- Holds a stop and a start button out past the end of a battery pack, so that an operator can reach them.
- Datum: the outer face of a 10 mm steel bar, 60 mm high, at the end of the carrier's frame.
- The bar has 13 mm holes at 45 mm pitch, in a single row at mid-height.
- The pack above ends 505 mm out from the datum; the buttons' bracket must lie beyond it.
- The bracket and its backing, 10 mm together, are held by two M10 screws 45 mm apart, level with each other.
- Load: a person leaning on the end, 800 N down.
- Indoor use on a moving vehicle; 100 a year.

An arm 520 mm long brings the bracket 15 mm past the pack. The load then makes 800 x 0.52 = 416 N m at the root.

I use slotted 45 x 90 mm aluminium profile, which has core holes 45 mm apart that match the bar. It only needs sawing, and tapping M10, 22 mm deep, at both ends. The bar's holes lie in one row, so the profile lies flat, 90 mm wide. Upright it would be stiffer, but only one of its cores could meet a hole.

Flat, its section modulus is about 17,900 mm³ and the stress 23 MPa, far below the alloy's yield. The root screws work harder: they sit 22.5 mm above the lower edge, so each pulls 416 / 0.0225 / 2 = 9.2 kN. That is why they reach 18 mm into the aluminium.

The part in build123d (millimetres):

```python
"""Long arm."""

from build123d import *

SIDES = (1, -1)
PROFILE = 45
PROFILE_CORE = 8.5
PROFILE_THREAD = 22
LONG_ARM = 520
PROFILE_SLOT, PROFILE_CELL = [(5, 1), (5, -4), (10, -4), (10, -7), (4.5, -12.5)], (18, 37)  # half a 10 mm slot; the hollow between the cores
CUT = Mode.SUBTRACT


def pair(pitch, x=0, y=0):
    """Two places, pitch apart along x."""
    return [(x + s * pitch / 2, y) for s in SIDES]


def discs(d, places):
    return [Face(Wire.make_circle(d / 2, Plane((x, y, 0)))) for x, y in places]


def bores(d, face, places, depth):
    """Round bars that reach depth into a face at these places, to be cut away."""
    return [Solid.make_cylinder(d / 2, depth + 1, Plane(face.from_local_coords((x, y, 1)), z_dir=-face.z_dir)) for x, y in places]


def underside(height):
    return Plane((0, 0, -height / 2), x_dir=(1, 0, 0), z_dir=(0, 0, -1))


def arm_profile():
    """Slotted aluminium profile, two cells wide."""
    with BuildSketch() as slot:
        Polygon(*[(-x, y) for x, y in PROFILE_SLOT], *PROFILE_SLOT[::-1], align=None)
    with BuildSketch() as profile:
        RectangleRounded(2 * PROFILE, PROFILE, 3)
        for turn, places in ((0, pair(PROFILE, y=PROFILE / 2)), (180, pair(PROFILE, y=-PROFILE / 2)), (-90, [(PROFILE, 0)]), (90, [(-PROFILE, 0)])):
            with Locations(*places):
                add(slot.sketch, rotation=turn, mode=CUT)
        RectangleRounded(*PROFILE_CELL, 3, mode=CUT)
        add(discs(PROFILE_CORE, pair(PROFILE)), mode=CUT)
    return profile.sketch


length = LONG_ARM

profile = arm_profile()
with BuildPart() as arm:
    extrude(profile, length)
    for end in (Plane.XY.offset(length), underside(0)):
        add(bores(10, end, pair(PROFILE), PROFILE_THREAD), mode=CUT)

result = arm.part
```
